- Upper half of the split bracket that hangs a tilting camera under a toy quadcopter. It should look like part of a large silver gimbal.
- Datum: middle of the tilt axis; x along it, y to the rear, z up.
- Craft's belly: flat at z = 27.3, as far back as y = 33.7. Clearance holes for 1.7 mm screws at x = −8.6 and 3.6, y = 27.75; a lead hole of 8.2 mm at x = −2.5 on the same line.
- Camera: journals 8 mm across, out to x = ±21.7; shoulders end at ±19.4. Its back sweeps a radius of 15.7.
- A fixed horn from the camera's drive ends at x = 24.2 with flats 2.4 mm apart, level; it must not turn.
- Lower half: pilot holes for 1.4 mm screws at (±27.4, 0), seam z = 0, and (±19.9, 28.6), seam z = −2.2.
- A servo plug, 5.6 × 2.6 mm, and two camera leads pass up into the craft. The plug has its own opening in the belly, x = 16.2 to 19.8, y = 23.8 to 32.1.
- Load: 18 g at ten times gravity.

The camera hangs well ahead of its fixing, so the joint to the belly comes first. The load is 0.018 × 9.81 × 10 = 1.8 N. It tips the tower about the rear edge of the belly's flat, 6 mm behind the screws, and pulls 1.8 × 33.7 / 6 = 10 N, shared by two screws.

The tower is a hollow box, 25 mm wide at the top, with 1 mm walls and a boss for each screw. A spigot of 7.9 mm enters the belly's lead hole and locates it; its 6 mm bore passes the camera leads. A notch in the roof passes the servo's plug, and runs out through the side wall towards the plug's opening in the belly.

The two fork arms carry half bearings with 0.12 mm of radial play on the journals. A rib just beyond the right journal bears on the horn's upper flat. The drum between the arms gives the gimbal look and stops at y = 16.3, 0.6 mm behind the camera's sweep.

ABS is moulded with a parting that steps along the seam, then sprayed silver with the bearings masked. Left solid, the two rear corners would be over 3 mm thick beside their screws, and a block over the horn 3 mm; behind 1 mm walls they would sink, and the silver would show it. So both are cored from the seam. Each rear screw keeps a tube with a 0.9 mm wall, and over the horn stands only the rib that bears on it, 1.1 mm thick. The rib's root may still leave a faint line on top of the ring, which faces the belly.

The model, in CadQuery:

```python
"""Upper bracket."""

import math
import cadquery as cq

SEAM = 85  # seam of the craft's shell, above the ground it stands on
WALL = 1
DRAFT = 1
RIB_DRAFT = 0.5
RIB = 0.9
BOSS_D = 3.6
PILOT_D = 1.35
SMALL_CLEAR = 1.6
SMALL_BORE = 2.9
SCREW_FLOOR = 1.2
STEP_BOTTOM = -27.7
TILT_AT = (0, -14.2, 30)
THIN = 1  # wall of the small housings
TRUNNION_R = 9
JOURNAL_R = 4
JOURNAL_END = 21.7
JOURNAL_PLAY = 0.12
HORN_FLATS = 2.4
KEY_RIB_X = 23.1
RING_IN, RING_OUT, END_CAP_R, END_CAP_OUT = 19.6, 25.6, 7, 29.9
FORK_IN, FORK_OUT, FORK_TOP, FORK_SEAM = 20, 25.2, 2, -2.2
FORK_REAR, BEAM_FRONT, FORK_CHAMFER = 34.8, 21.7, 5.6
TOWER_W = 25.6
TOWER_SCREW_X, TOWER_HOLE_X, TOWER_HOLE_D = (-8.6, 3.6), -2.5, 6
SERVO_NOTCH_X, SERVO_NOTCH_L, SERVO_NOTCH_DEEP = 7.2, 6.6, 3  # passes the servo's plug
TOWER_TOP = SEAM + STEP_BOTTOM - TILT_AT[2]
TOWER_Y = (BEAM_FRONT + FORK_REAR) / 2 - 0.5
DRUM_R, DRUM_FRONT, DRUM_Z = 11.5, 16.3, 1.5
FORK_SCREW, CAP_SCREW_X = (19.9, 28.6), 27.4


def lean(height, angle=DRAFT):
    return abs(height) * math.tan(math.radians(angle))


def post(x, y, d, root, tip, draft=RIB_DRAFT):
    """A round boss or core pin, d across at its tip and thicker towards its root."""
    start, direction = cq.Vector(x, y, root), cq.Vector(0, 0, tip - root)
    if not draft:
        return cq.Solid.makeCylinder(d / 2, abs(tip - root), start, direction)
    return cq.Solid.makeCone(d / 2 + lean(tip - root, draft), d / 2, abs(tip - root), start, direction)


def rib(x0, x1, y0, y1, root, tip, draft=RIB_DRAFT):
    """A rib or pocket, x0 to x1 by y0 to y1 at its tip and thicker towards its root."""
    ends = [
        cq.Wire.makePolygon(
            [cq.Vector(x0 - g, y0 - g, z), cq.Vector(x1 + g, y0 - g, z), cq.Vector(x1 + g, y1 + g, z), cq.Vector(x0 - g, y1 + g, z)],
            close=True,
        )
        for z, g in ((root, lean(tip - root, draft)), (tip, 0))
    ]
    return cq.Solid.makeLoft(ends, True)


def turned_about_x(profile, round_off=()):
    """A body of revolution from a half profile (x, r) that runs from the axis to the axis."""
    section = cq.Sketch().polygon([*profile, profile[0]])
    for k, radius in round_off:
        corner = cq.selectors.NearestToPointSelector((*profile[k], 0))
        section = section.vertices(corner).fillet(radius).reset()
    return cq.Workplane("XY").placeSketch(section).revolve(360, (0, 0, 0), (1, 0, 0))


def fork_half():
    """All that lies above the bracket's stepped seam."""
    return (
        cq.Workplane("YZ", origin=(-70, 0, 0))
        .polyline([(-60, 0), (TRUNNION_R + 0.3, 0), (TRUNNION_R + 2.2, FORK_SEAM), (80, FORK_SEAM), (80, 70), (-60, 70)])
        .close()
        .extrude(140)
    )


def fork_body(inset=0.0):
    """The bracket's outer shape, or the room inside it."""
    out, inner, rear, cut = FORK_OUT - inset, FORK_IN + inset, FORK_REAR - inset, FORK_CHAMFER - 0.6 * inset
    plan = [(inner, 0), (out, 0), (out, rear - cut), (out - cut, rear)]
    plan = plan + [(-x, y) for x, y in plan[::-1]] + [(-inner, BEAM_FRONT + inset), (inner, BEAM_FRONT + inset)]
    r, end = TRUNNION_R - inset, END_CAP_OUT - inset
    ring = [(RING_IN - 0.15 + inset, 0), (RING_OUT + 0.15 - inset, 0), (RING_OUT - inset, r), (RING_IN + inset, r)]
    cap = [(RING_OUT - 1.5, 0), (end + 0.12, 0), (end, END_CAP_R - inset), (RING_OUT - 1.5, END_CAP_R - inset)]

    body = (
        cq.Workplane("XY", origin=(0, 0, FORK_SEAM))
        .polyline(plan)
        .close()
        .extrude(FORK_TOP - FORK_SEAM - inset, taper=DRAFT)
    )
    ring_body = turned_about_x(ring, [] if inset else [(2, 0.8), (3, 0.3)])
    cap_body = turned_about_x(cap, [] if inset else [(2, 0.6)])
    for angle in (0, 180):
        body = body.union(ring_body.rotate((0, 0, 0), (0, 0, 1), angle))
        body = body.union(cap_body.rotate((0, 0, 0), (0, 0, 1), angle))

    tower = rib(
        inset - TOWER_W / 2 + 0.3, TOWER_W / 2 - 0.3 - inset,
        BEAM_FRONT + inset + 0.45, rear - 0.45,
        FORK_SEAM, TOWER_TOP - inset, 0.7,
    )
    drum_r = DRUM_R - inset
    drum = (
        cq.Workplane("XZ", origin=(0, BEAM_FRONT + 2, 0))
        .moveTo(-drum_r, DRUM_Z - 2 * DRUM_R)
        .lineTo(drum_r, DRUM_Z - 2 * DRUM_R)
        .lineTo(drum_r, DRUM_Z)
        .threePointArc((0, DRUM_Z + drum_r), (-drum_r, DRUM_Z))
        .close()
        .extrude(BEAM_FRONT + 2 - DRUM_FRONT - inset)
    )
    drum_draft = (
        cq.Workplane("YZ", origin=(-DRUM_R - 1, 0, 0))
        .polyline([
            (DRUM_FRONT + inset, FORK_SEAM),
            (DRUM_FRONT + inset + lean(20), FORK_SEAM + 20),
            (DRUM_FRONT - 1, FORK_SEAM + 20),
            (DRUM_FRONT - 1, FORK_SEAM),
        ])
        .close()
        .extrude(2 * (DRUM_R + 1))
    )
    return body.union(tower).union(drum).cut(drum_draft).intersect(fork_half())


def fork_screws():
    """x, y and the height of the seam at each of the bracket's four screws."""
    return [(side * FORK_SCREW[0], FORK_SCREW[1], FORK_SEAM) for side in (1, -1)] + [(side * CAP_SCREW_X, 0, 0) for side in (1, -1)]


def journal_seats():
    return cq.Workplane("YZ", origin=(-JOURNAL_END, 0, 0)).circle(JOURNAL_R + JOURNAL_PLAY).extrude(2 * JOURNAL_END)


def key_rib():
    """Holds a flat of the servo horn; it stands clear of the end cap's web, so that no thick block sinks."""
    return rib(KEY_RIB_X - 0.55, KEY_RIB_X + 0.55, -3, 3, TRUNNION_R, HORN_FLATS / 2 + 0.02)


def cap_webs(width):
    """Fill the middle of each end cap, round its screw."""
    return [rib(*sorted((x * (RING_OUT - THIN + 0.2), x * END_CAP_OUT)), -width / 2, width / 2, TRUNNION_R, 0) for x in (1, -1)]


def servo_lead_notch():
    """The plug goes up through the tower's roof; the lead then lies in the side wall's notch."""
    return rib(SERVO_NOTCH_X, TOWER_W / 2 + 1, TOWER_Y - SERVO_NOTCH_L / 2, TOWER_Y + SERVO_NOTCH_L / 2, TOWER_TOP + 2, TOWER_TOP - SERVO_NOTCH_DEEP, 2)


def tower_screws():
    return [(x, TOWER_Y) for x in TOWER_SCREW_X]


def make_upper_bracket():
    room = fork_body(THIN).cut(key_rib())
    for web in cap_webs(SMALL_BORE + 2):
        room = room.cut(web)
    for x, y, z in fork_screws()[:2]:
        room = room.cut(post(x, y, SMALL_BORE + 2 * RIB, FORK_TOP, z))  # a free tube: the corner beside it is cored
    for x, y in tower_screws():
        room = room.cut(post(x, y, BOSS_D, TOWER_TOP, TOWER_TOP - 5.6))

    bracket = (
        fork_body()
        .union(post(TOWER_HOLE_X, TOWER_Y, TOWER_HOLE_D + 2 * THIN - 0.1, TOWER_TOP, TOWER_TOP + WALL, DRAFT))  # spigot in the belly
        .cut(room)
        .cut(journal_seats())
        .cut(servo_lead_notch())
        .cut(post(TOWER_HOLE_X, TOWER_Y, TOWER_HOLE_D, TOWER_TOP - 2, TOWER_TOP + 2, 0))
    )
    for x, y, z in fork_screws():
        bracket = bracket.cut(post(x, y, SMALL_BORE, 10, z + SCREW_FLOOR)).cut(post(x, y, SMALL_CLEAR, z - 1, z + 2, 0))
    for x, y in tower_screws():
        bracket = bracket.cut(post(x, y, PILOT_D, TOWER_TOP + 1, TOWER_TOP - 4.6))
    return bracket


result = make_upper_bracket()
```
